This is the base of a small indoor tracked tank, 20 a year. Datum: middle of its top face; x forward, y left, z up.

- Two gearmotors (25 mm across, 66 long, 7 mm boss, two M3 at 17 mm in line with x) have axes at z = -16: left at x = -56, right at x = 60. Shafts project 12 mm from the motor face and must end at y = ±52.5.
- M4 idler axles at z = -16: left x = 60, right x = -56, each moving 2.5 mm inward and 5.5 outward. Their standoffs seat at y = ±42.5. A nut holder hooks the wall's edge at z = -27.
- Hull pegs, 8 mm, at (±39, ±22), 1.8 mm deep, pass on a 300 N ram.
- M3 screws from below at (±24, ±33) and (±34, ±33); M3 from above at (±30, ±12), out of a spanner's reach.
- Plugged leads pass an 11 × 12 mm way at (-12, 24).
- Motor stall: 0.65 N m.

Everything mounts on one top face and two side faces, so a channel does it: 2 mm 5052 aluminium, laser-cut flat and folded twice. The shaft length and standoff seats leave exactly 2 mm for the wall.

Two 66 mm motors cannot lie end to end within 81 mm, so each flange has a motor pattern at one end and an axle slot with 8 mm of travel at the other. Stall torque puts 0.65 / 0.017 = 38 N on each motor screw, which is little for this sheet.

The flanges are 27 mm deep at the ends and only 11 mm between, where nothing mounts. Corners are rounded to 4 mm.

Peg holes are 8.3 mm. In a ram each of two pegs bears 150 N on the sheet's edge. Holes of 4.2 mm take clinch nuts for the screws from above. The lead opening is 15 × 16 mm, 2 mm clear all round, so that no metal edge rubs the wires.

The part in build123d (millimetres):

```python
"""Frame. Bent channel; z = 0 is its top face. Motors sit at opposite corners, idlers in slots at the other two."""

import math
from build123d import *

PITCH, TEETH, LINKS, GEAR_X = 8, 18, 47, 2  # GEAR_X: the wheels' middle, ahead of the hull's
GROUSER_H = 4
PITCH_R = PITCH / 2 / math.sin(math.pi / TEETH)
WHEELBASE = (LINKS - TEETH) * PITCH / 2
AXLE_X, AXLE_Z = WHEELBASE / 2, PITCH_R + GROUSER_H
FRAME_L, FRAME_W, FRAME_T, FRAME_BEND_R, FRAME_Z = 146, 85, 2, 2, 43
FRAME_DEPTH, FRAME_WAIST, FRAME_TAB_L, FRAME_CORNER_R = 27, 11, 32, 4
SLACKEN, TIGHTEN = 2.5, 5.5  # the idler's travel: inward to close the track, outward to take up tolerance and wear
SLOT_AT, TENSION_TRAVEL = AXLE_X + (TIGHTEN - SLACKEN) / 2, SLACKEN + TIGHTEN
M3_CLEAR = 3.4
M4_CLEAR = 4.5
CLINCH_HOLE = 4.2
WIRE_HOLE_AT = (-12, 24)
FRAME_WIRE_HOLE = (15, 16)
MOTOR_BOSS_D = 7
MOTOR_SCREWS = 17
MOTOR_HOLE_D = MOTOR_BOSS_D + 0.2
HULL_SCREW_X, HULL_SCREW_Y = 24, 33
PLATE_SCREW = (30, 12)  # the M3 screws from above, into clinch nuts
HULL_PEG = (39, 22)
HULL_PEG_HOLE = 8.3
LID_SCREW_X = 34
LID_SCREW_Y = 33
CUT = Mode.SUBTRACT


def corners(x, y):
    return [(i * x, j * y) for i in (1, -1) for j in (1, -1)]


LID_SCREWS, HULL_SCREWS = corners(LID_SCREW_X, LID_SCREW_Y), corners(HULL_SCREW_X, HULL_SCREW_Y)
PLATE_SCREWS, HULL_PEGS = corners(*PLATE_SCREW), corners(*HULL_PEG)
FRAME_HOLES = {"hull and lid screws": (M3_CLEAR, HULL_SCREWS + LID_SCREWS), "clinch nuts": (CLINCH_HOLE, PLATE_SCREWS), "pegs": (HULL_PEG_HOLE, HULL_PEGS)}

axle, half = AXLE_Z - FRAME_Z, FRAME_L / 2
with BuildPart() as frame:
    with BuildSketch(Plane.YZ) as section:
        with Locations((0, -FRAME_DEPTH)):
            RectangleRounded(FRAME_W, 2 * FRAME_DEPTH, FRAME_BEND_R + FRAME_T)
            RectangleRounded(FRAME_W - 2 * FRAME_T, 2 * (FRAME_DEPTH - FRAME_T), FRAME_BEND_R, mode=CUT)
    extrude(amount=half, both=True)
    with BuildSketch(Plane.XZ) as flange:
        tab = half - FRAME_TAB_L
        Polygon((-half, 0), (-half, -FRAME_DEPTH), (-tab, -FRAME_DEPTH), (-tab, -FRAME_WAIST), (tab, -FRAME_WAIST),
                (tab, -FRAME_DEPTH), (half, -FRAME_DEPTH), (half, 0), align=None)
        fillet(flange.vertices().filter_by(lambda v: v.Y < -1), FRAME_CORNER_R)
    extrude(amount=FRAME_W, both=True, mode=Mode.INTERSECT)
    for side in (1, -1):
        with BuildSketch(Plane((GEAR_X, side * FRAME_W / 2, 0), x_dir=(side, 0, 0), z_dir=(0, -side, 0))):
            with Locations((-AXLE_X, axle)):
                Circle(MOTOR_HOLE_D / 2)
                with GridLocations(MOTOR_SCREWS, 0, 2, 1):
                    Circle(M3_CLEAR / 2)
            with Locations((SLOT_AT, axle)):
                SlotCenterToCenter(TENSION_TRAVEL, M4_CLEAR)
        extrude(amount=FRAME_T, mode=CUT)
    with BuildSketch():
        with Locations(WIRE_HOLE_AT):
            RectangleRounded(*FRAME_WIRE_HOLE, FRAME_CORNER_R)
        for d, points in FRAME_HOLES.values():
            with Locations(*points):
                Circle(d / 2)
    extrude(amount=-FRAME_T, mode=CUT)

result = frame.part
```
